A leg brace for outdoor use needs a cover over its right shin link, to keep rain and fingers off a slide and a slack coil of 3.8 mm cable; it carries no load, and 60 a year are wanted. All positions are below the knee axis and outward from the link's disc face. The link is 46 mm wide, lies from 7 mm inside to 10 mm outside that face, and has M3 threads in both sides at 102 and 232 mm down, 3 mm out; its clamp hardware and the coil reach 23 mm out, and a knee drum of 58 mm radius, with screw heads 1.65 mm proud, turns above. An ankle fork 44 mm wide with its face 24 mm out slides in from below; its top stands 265 mm down at the shortest setting and 379 mm at the longest. Its tongue, 30 mm wide with its face 10 mm out and a slot for M6 screws, runs up into the link, and its cheeks, 33 mm out, begin 33 mm below its top. The cable comes in at the rear, 92 mm down and 17 mm out, through a strain relief bush for an 8 × 7.3 mm hole, and leaves at the rear, 250 mm down and 15.5 mm out, through a grommet for a 6 mm hole in a 1.5 mm wall; both its plugs are already fitted.

Sixty a year of a handed shape doesn't pay for a mould, so the shell is printed in PA12 powder and painted.

It runs from 62 to 295 mm below the knee. That clears the drum by 4 mm and its screw heads by 2.3 mm, and laps the fork by 30 mm at the shortest setting; at long settings the fork leaves the cover, and the mouth stays open below. The gap over the tongue is then 45 mm wide and 14.5 mm high, and a plain shell would let a finger through it to the clamp hardware. A longer cover would meet the fork's cheeks, which come within 3 mm at the shortest setting. So a bulkhead 2.5 mm thick reaches in from the face, 261 to 263.5 mm down, and shuts off hardware and coil at every setting. It clears the clamp's nut plate, which ends 259 mm down, by 2 mm, the fork's top at the shortest setting by 1.5 mm, and the tongue by 1 mm. Below it a finger meets only the bare tongue; whoever shortens the leg must keep fingers out of the mouth, since the fork closes on the bulkhead. The width falls from 58 to 55 mm. The face stands 28 mm out, which with a 2.5 mm wall leaves 25.5 mm inside for the fork and the coil.

The back is open for the link. Four bosses reach in to the link's sides, so the M3 screws pull on solid nylon and don't bend the wall. The lower end has a mouth 45 mm wide for the fork.

Both cable holes have a slit to the open edge, since neither plug would pass through them. The wall is thinned to 1.5 mm at the grommet, and a boss backs the bush. A shallow seam runs along each side.

The part in CadQuery (millimetres):

```python
"""Right shank cover."""

import cadquery as cq

CLEAR = {3: 3.4, 4: 4.5, 5: 5.5, 6: 6.6}
KNEE_D = 116
BEYOND = 130  # cuts of this size run clear of a drum
LEAD_D = 3.8
CORD_BUSHES = {LEAD_D: (8, 7.3, 11, 4.8, 7.2, 1.5)}  # strain relief: hole, flats, head, its height, tail, wall
LINK_T = 7
CHANNEL_TOP = 10
CHANNEL_WALL = 8
RISE_R = 10
COVER_SCREW_Z = 3
SHANK_LINK = dict(disc=KNEE_D, tongue=30, cover_screws=(102, 232))
COVER_GAP = 0.2
DRUM_TOP = 63
SEAM_W = 1.2
SEAM_DEPTH = 0.6
LIMB_SEAM_Z = 9
LOOP_Y = 92
LOOP_Z = 17
LIMB_WALL, LIMB_SEAT = 2.5, 2.3
FOOT_LEAD_AT, LEAD_GROMMET = (26.5, -250, 15.5), (6, 4, 9, 1.5)  # where the foot lead leaves the shank cover; hole, bore, flange and wall of its grommet
SHANK_COVER = dict(rows=((62, 58), (120, 58), (220, 55), (295, 55)), face=28, edge=9)
BULKHEAD_Y, BULKHEAD_GAP = 261, 1  # how far down the shank cover's bulkhead begins, and its gap over the tongue
CHEEK_R = 22
FORK_FACE = 24
FORK_W = 2 * CHEEK_R


def block(x0, x1, y0, y1, z0, z1):
    return cq.Workplane("XY", origin=(x0, y0, z0)).box(x1 - x0, y1 - y0, z1 - z0, centered=False)


def rod(x0, x1, y, z, d):
    """A cylinder along x."""
    return cq.Workplane("YZ", origin=(x0, y, z)).circle(d / 2).extrude(x1 - x0)


def cord_way(x, y, z, d):
    """The bush's hole and a slit to the rim, so that the cable is laid in with its plugs on."""
    hole, flats, head, height, *_ = CORD_BUSHES[d]
    x0, x1 = x - 4, x + 8
    slit = (d + 0.4) / 2
    return (
        rod(x0, x1, y, z, hole)
        .intersect(block(x0 - 1, x1 + 1, y - flats / 2, y + flats / 2, z - hole, z + hole))
        .union(block(x0, x1, y - slit, y + slit, z - 30, z))
        .union(rod(x, x + height, y, z, head + 1))
    )


def rim_slit(at, width, depth):
    """A round-ended slit through a wall, from this place down to the rim."""
    return (
        cq.Workplane("YZ", origin=at)
        .center(0, -DRUM_TOP / 2)
        .slot2D(DRUM_TOP + width, width, 90)
        .extrude(depth, both=True)
    )


def limb_form(cover, inset):
    rows = cover["rows"]
    sections = []
    for k, (y, width) in enumerate(rows):
        section = (
            cq.Sketch()
            .push([(0, (cover["face"] - LINK_T) / 2)])
            .rect(width - 2 * inset, cover["face"] + LINK_T - 2 * inset)
            .reset()
            .vertices(">Y")
            .fillet(cover["edge"] - inset)
            .reset()
            .vertices("<Y")
            .fillet(5 - inset)
            .reset()
        )
        depth = y + inset * ((k == 0) - (k == len(rows) - 1))
        plane = cq.Plane.named("XZ", origin=(0, -depth, 0))
        sections.append(section.faces().val().outerWire().moved(plane.location))
    return (
        cq.Workplane(obj=cq.Solid.makeLoft(sections))
        .faces("<Y or >Y")
        .edges()
        .fillet(4 - inset)
    )


def limb_cover(cover, link, mouth, mouth_top, cable_d):
    """A shell over a link; mouth is the opening at its lower end."""
    half, end = link["tongue"] / 2 + CHANNEL_WALL, cover["rows"][-1][0]
    _, _, head, _, _, wall = CORD_BUSHES[cable_d]
    entry_x = half + 0.7 + wall

    # a seam runs along each side
    seam = block(
        -BEYOND, BEYOND, -end - BEYOND, 0, LIMB_SEAM_Z - SEAM_W / 2, LIMB_SEAM_Z + SEAM_W / 2
    ).cut(limb_form(cover, SEAM_DEPTH))
    # leaves a boss for the bush
    inside = limb_form(cover, LIMB_WALL).cut(
        rod(entry_x - wall, entry_x + 10, -LOOP_Y, LOOP_Z, head + 4)
    )
    shell = limb_form(cover, 0).cut(seam).cut(inside)

    screws = [(side, y) for side in (-1, 1) for y in link["cover_screws"]]
    for side, y in screws:
        width = min(w for row, w in cover["rows"] if row <= y + 80)
        shell = shell.union(rod(side * half, side * (width / 2 - 1), -y, COVER_SCREW_Z, 10))
    for side, y in screws:
        seat = half + LIMB_SEAT
        shell = shell.cut(rod(side * (seat + 10), side * seat, -y, COVER_SCREW_Z, 6.4))
        shell = shell.cut(rod(side * (seat + 10), side * (half - 1), -y, COVER_SCREW_Z, CLEAR[3]))

    shell = shell.cut(block(-half - COVER_GAP, half + COVER_GAP, -end - 1, 0, -LINK_T - 1, -2.5))

    toe = link["disc"] / 2 - 2 * COVER_GAP
    room = (
        block(-BEYOND, BEYOND, -toe - RISE_R, BEYOND, 2 * COVER_GAP, 2 * COVER_GAP + 4 * RISE_R)
        .edges("|X")
        .fillet(RISE_R)
    )
    shell = shell.cut(
        block(
            -half - 3 * COVER_GAP, half + 3 * COVER_GAP, -link["disc"] / 2 - RISE_R, 0, -LINK_T, CHANNEL_TOP
        ).cut(room)
    )

    shell = shell.cut(
        block(-mouth / 2, mouth / 2, -end - 1, -end + 5, mouth_top - 2 * cover["face"], mouth_top)
        .edges("|Y")
        .fillet(1)
    )
    return shell.cut(cord_way(entry_x, -LOOP_Y, LOOP_Z, cable_d))


def make_left_shank_cover():
    hole, _, flange, wall = LEAD_GROMMET
    x, y, z = FOOT_LEAD_AT
    # a bulkhead keeps fingers in the mouth off the clamp hardware; its edges end within the walls
    bulkhead = limb_form(SHANK_COVER, SEAM_DEPTH).intersect(
        block(-BEYOND, BEYOND, -BULKHEAD_Y - LIMB_WALL, -BULKHEAD_Y, CHANNEL_TOP + BULKHEAD_GAP, BEYOND)
    )
    return (
        limb_cover(SHANK_COVER, SHANK_LINK, FORK_W + 1, FORK_FACE + 0.5, LEAD_D)
        .union(bulkhead)
        .cut(rod(x, x + LIMB_WALL, y, z, flange + 1))
        .cut(rod(x - wall - LIMB_WALL, x - wall, y, z, flange + 1))
        .cut(rod(x - wall, x, y, z, hole))
        .cut(rim_slit(FOOT_LEAD_AT, LEAD_D + 0.4, 2 * LIMB_WALL))
    )


result = make_left_shank_cover().mirror("YZ")
```
